The crankshaft of our small two-stroke boxer is pressed together from pieces. This one sits in the middle, between the two connecting rods, and links their crankpins.

Datum: the crank's axis and the piece's mid-plane. The pins are parallel to the axis, 22 mm from it on opposite sides. They are hardened and ground to 16 mm, 0 to −0.004, and may use the full thickness. The rods' inner faces lie 7 mm either side of the mid-plane and must never rub. The crank chamber is 76 mm in diameter.

A firing stroke sends up to 40 N m through this piece, at up to 7,000 rpm, in oil mist. The joints must hold by friction alone, and the pins must be parallel, or the crank won't run true. We need 200 a year.

Thickness comes first: 13 mm leaves 0.5 mm to each rod. The outline is a plain slot shape, 72 × 28 mm, which clears the chamber by 2 mm at each end and leaves 6 mm of steel beside each pin.

The bores are 15.95 mm, 0.05 mm under the pin. That gives about 217 MPa of contact pressure. Between the chamfers, over π × 16 × 12 = 603 mm², with a friction of 0.12 and a radius of 8 mm, each joint holds about 126 N m about its pin. The load there can exceed 40 N m: that torque comes from about 1.8 kN on one pin, 22 mm from the crank's axis but 44 mm from the other pin, whose joint so takes up to 80 N m. The joint holds about 1.6 times that. The bores must therefore stay between 15.95 and 15.96 mm: with the smallest pin, 0.036 mm of interference is then left, which still holds about 90 N m.

The same pressure puts about 430 MPa of hoop stress into the eye. Hence quenched and tempered 42CrMo4, which needs no hardening after machining that could warp it.

It is milled from flat bar. Both bores are reamed in one set-up, since their parallelism decides how true the crank runs. They are reamed about 0.02 mm small and then honed to size, as a reamer alone is only sure to about 0.018 mm. A 0.5 mm chamfer at each mouth leads the pins in.

The part in OpenSCAD (millimetres):

```openscad
// Centre web.

$fn = 96;

STROKE = 44;
STAGGER = 13;
LEAD_IN = 0.5;
WEB_D = 70;
ROD_W = 12;
CRANKPIN_D = 16;
PRESS = 0.05;

CENTRE_WEB_T = 2 * STAGGER - ROD_W - 1;

eps = 0.01;

// Press-fit bore with a lead-in chamfer at both ends
module crankpin_bore() {
    r = (CRANKPIN_D - PRESS) / 2;
    h = CENTRE_WEB_T / 2;
    rotate_extrude()
        polygon([
            [0, -h - eps],
            [r + LEAD_IN + eps, -h - eps],
            [r, -h + LEAD_IN],
            [r, h - LEAD_IN],
            [r + LEAD_IN + eps, h + eps],
            [0, h + eps]
        ]);
}

difference() {
    linear_extrude(height = CENTRE_WEB_T, center = true)
        hull()
            for (x = [-STROKE / 2, STROKE / 2])
                translate([x, 0])
                    circle(d = WEB_D - STROKE + 2);

    for (x = [-STROKE / 2, STROKE / 2])
        translate([x, 0, 0])
            crankpin_bore();
}
```
